- Two bearers under a furnace cabinet's floor carry its four heater transformers, 110 kg each.
- Datum: left end and underside, 6 mm above the ground, which it may not touch.
- It spans 1,870 mm between two cross members 50 mm high.
- A 4 mm steel floor plate lies on top, 50 mm above the datum.
- The transformers stand on this plate with their middles at x = 242.5, 672.5, 1,197.5 and 1,627.5 mm. Each has two M8 bolts at opposite corners, which reach 11 mm below its base.
- Bolts over the front bearer: x = 92.5, 522.5, 1,047.5 and 1,477.5 mm. Over the rear one, 270 mm behind: x = 392.5, 822.5, 1,347.5 and 1,777.5 mm.
- Nobody can reach a nut underneath.
- Yearly need: 40.

With no access from below, the transformer bolts need threads in the steel itself. The bearer is 40 × 50 mm S235 box tube with a 4 mm wall. Together with the 4 mm floor plate this gives 8 mm of M8 thread, about six turns. Plate and bearer are tapped in one pass after welding, because threads cut separately wouldn't run on from one to the other.

Each bearer takes half of every transformer, 540 N at four places. The moment near mid-span is 1,080 N × 0.6725 m − 540 N × 0.43 m = 494 N·m. Through a bolt hole the section modulus is about 7,100 mm³, so the stress is 70 N/mm², well under the steel's 235. Without any help from the floor plate it would sag about 4.4 mm, which still clears the ground.

The rear bolt pattern is the front one turned end for end. One drilled piece therefore serves both places.

The model, in build123d:

```python
"""Floor bearer."""

from build123d import *

DEPTH = 980
BOX, RAIL_H, BOX_WALL = 40, 50, 3  # frame tube
FOOT_H = 6
SILL_TOP = FOOT_H + RAIL_H
DECK_Z, CEILING_Z = 456, 2243  # top of the deck rails, underside of the heads
DECK_RAIL_Z, FRAME_TOP = DECK_Z - RAIL_H, CEILING_Z + BOX
INNER_DEPTH = DEPTH - 2 * BOX
TAPPED_PLATE = 4
STATION_L = 2440
STATION_SPAN = STATION_L - 2 * BOX
BAY = 915  # between stiles; also a cabinet door's opening
BAY_PITCH = BAY + BOX
FILTER_Y = 600
FILTER_BOX = 60
FILTER_POST_W = 100
FILTER_BAY_W, FILTER_BAY_H, FILTER_MID_Z = 1090, 836, 1357
HATCH_BAY = 1140
FILTER_ZS = [FILTER_MID_Z + s * (FILTER_BAY_H + FILTER_BOX) / 2 for s in (-1, 1)]
FILTER_LOW, FILTER_HIGH = FILTER_ZS[0] - FILTER_BAY_H / 2, FILTER_ZS[1] + FILTER_BAY_H / 2
FURNACE_X, SCAVENGER_BAY, HEATER_BAY = STATION_L, 220, 2 * BAY + BOX
BAY_X = FURNACE_X + SCAVENGER_BAY + 2 * BOX
HEATER_X = BAY_X + HEATER_BAY / 2
FURNACE_COVER_XS = [HEATER_X - BAY_PITCH / 2, HEATER_X + BAY_PITCH / 2]
HEATER_RAIL_W = 100
HEATER_RAIL_H = 20
TRANSFORMER_XS = [x + s * 215 for x in FURNACE_COVER_XS for s in (-1, 1)]
TRANSFORMER_BOLTS = [(-150, -135), (150, 135)]
GAS_L = 1400
GAS_SPAN = GAS_L - 2 * BOX
CUT = Mode.SUBTRACT


def bosses(d, axis, span, spots=((0, 0),), mode=Mode.ADD):
    """Cylinders along "x", "y" or "z" over span; spots are the other two coordinates, in the order x, y, z."""
    k, turn = "xyz".index(axis), {"x": (0, 90, 0), "y": (90, 0, 0), "z": (0, 0, 0)}[axis]
    with Locations(*[(*spot[:k], sum(span) / 2, *spot[k:]) for spot in spots]):
        Cylinder(d / 2, abs(span[1] - span[0]), rotation=turn, mode=mode)


def holes(d, axis, span, spots=((0, 0),)):
    bosses(d, axis, span, spots, CUT)


POST_L, UPRIGHT_L = FRAME_TOP - FOOT_H, CEILING_Z - SILL_TOP
MEMBERS = {
    "Corner post": (BOX, BOX, POST_L),
    "Column post": (BOX, BOX, POST_L),
    "Cross sill": (BOX, INNER_DEPTH, RAIL_H),
    "Cross head": (BOX, INNER_DEPTH, BOX),
    "Stile": (BOX, BOX, DECK_RAIL_Z - SILL_TOP),
    "Station sill": (STATION_SPAN, BOX, RAIL_H),
    "Station rear sill": (STATION_SPAN, BOX, RAIL_H),
    "Station deck rail": (STATION_SPAN, BOX, RAIL_H),
    "Station head": (STATION_SPAN, BOX, BOX),
    "Deck bearer": (BOX, FILTER_Y - BOX, RAIL_H),
    "Upright": (BOX, BOX, UPRIGHT_L),
    "Hatch post": (BOX, BOX, UPRIGHT_L),
    "Hatch rail": (HATCH_BAY, BOX, BOX),
    "Filter post": (FILTER_POST_W, FILTER_BOX, UPRIGHT_L),
    "Cable post": (FILTER_POST_W, FILTER_BOX, UPRIGHT_L),
    "Filter mullion": (FILTER_BOX, FILTER_BOX, FILTER_HIGH - FILTER_LOW),
    "Filter rail": (STATION_L - 2 * FILTER_POST_W, FILTER_BOX, FILTER_BOX),
    "Filter transom": (FILTER_BAY_W, FILTER_BOX, FILTER_BOX),
    "Furnace sill": (HEATER_BAY, BOX, RAIL_H),
    "Floor bearer": (HEATER_BAY, BOX, RAIL_H),
    "Furnace deck rail": (HEATER_BAY, BOX, RAIL_H),
    "Rear deck rail": (HEATER_BAY, BOX, RAIL_H),
    "Furnace head": (HEATER_BAY, BOX, BOX),
    "Scavenger rail": (SCAVENGER_BAY, BOX, BOX),
    "Heater rail": (HEATER_RAIL_W, INNER_DEPTH, HEATER_RAIL_H),
    "Gas rail": (GAS_SPAN, BOX, RAIL_H),
    "Gas deck rail": (GAS_SPAN, BOX, RAIL_H),
    "Gas rear rail": (GAS_SPAN, BOX, RAIL_H),
    "Gas head": (GAS_SPAN, BOX, BOX),
}


def box_tube(size, wall=BOX_WALL):
    k = size.index(max(size))
    plane, (w, h) = (Plane.YZ, Plane.ZX, Plane.XY)[k], (size[(k + 1) % 3], size[(k + 2) % 3])
    with BuildSketch(plane) as section:
        with Locations((w / 2, h / 2)):
            RectangleRounded(w, h, 1.5 * wall)
            RectangleRounded(w - 2 * wall, h - 2 * wall, 0.5 * wall, mode=CUT)
    extrude(section.sketch, size[k])


with BuildPart() as bearer:  # two carry the transformers, whose bolts are tapped through floor and bearer
    box_tube(MEMBERS["Floor bearer"], TAPPED_PLATE)
    holes(8, "z", (RAIL_H - TAPPED_PLATE, RAIL_H), [(x - BAY_X + TRANSFORMER_BOLTS[0][0], BOX / 2) for x in TRANSFORMER_XS])

result = bearer.part
```
